A lifting ram of 100 mm square welded tube, 5 mm thick, runs in ball guides and carries a size 25 profile rail on each of two opposite sides. The rail is 23 mm wide and 1,360 mm long, with 23 M6 × 20 screws at 60 mm pitch, each of which reaches 7 mm below the rail. This part gives the rail a straight, flat bed and a line to be set against. The rail's middle lies 20 mm off the middle of the tube's side, and the tube's flat ends 40 mm from that middle. After straightening, the tube may still be 2 mm out of true. When the machine runs into its end buffers, a guide block 84 mm long may push the rail sideways, either way, with about 15 kN. Eighty a year are needed.

The tube's wall is neither straight enough for a ball rail nor thick enough for its screws. I therefore weld on a 35 mm wide S235 flat bar, 1,360 mm long, and machine it in place after the ram has been stress-relieved and straightened.

The bar starts 16 mm thick. Milling takes the bed down to 11.5 mm, which evens out the tube's error and leaves more than the 7 mm of thread that the screws use. Along one edge a lip 7 mm wide stays 3.5 mm above the bed. The rail is pressed against it while it is screwed down, so its line comes from the mill and not from the fitter.

Under a block the lip bears 15,000 / (3.5 × 84) = 51 MPa. A push the other way is held only by the grip of the M6 screws, roughly 1.5 kN each, so 15 kN may shift the rail, and it must be checked after such a crash. The milled faces are masked during painting and stay bare.

CAD program (FreeCAD, mm):

```python
"""Z rail seat."""

import FreeCAD as App
import Part
from FreeCAD import Vector


class SEAT:  # flat bar; the lip is the datum shoulder
    rail = 35
    t = 11.5
    top = 15
    lip = 7


class RAIL:  # size 25 profile rail
    w = 23
    pitch = 60


class RAM:
    rail = 1360


def row(pitch, number):
    return [pitch * (k - (number - 1) / 2) for k in range(number)]


def holes(d, places):
    return [Part.makeCylinder(d / 2, SEAT.top + 2, Vector(x, y, -1)) for x, y in places]


def outline(points):
    return Part.Face(Part.makePolygon(points + points[:1]))


def rail_holes(length):
    return row(RAIL.pitch, int((length - 30) // RAIL.pitch) + 1)


def seat_section(width, shoulder, x):
    """The screws stand on y = 0, and the datum shoulder on their -y side."""
    back = -shoulder - SEAT.lip
    return outline([
        Vector(x, back, 0),
        Vector(x, back + width, 0),
        Vector(x, back + width, SEAT.t),
        Vector(x, -shoulder, SEAT.t),
        Vector(x, -shoulder, SEAT.top),
        Vector(x, back, SEAT.top),
    ])


length = RAM.rail

seat = seat_section(SEAT.rail, RAIL.w / 2, -length / 2).extrude(Vector(length, 0, 0))
seat = seat.cut(holes(6, [(x, 0) for x in rail_holes(length)]))

result = seat
Part.show(result)
```
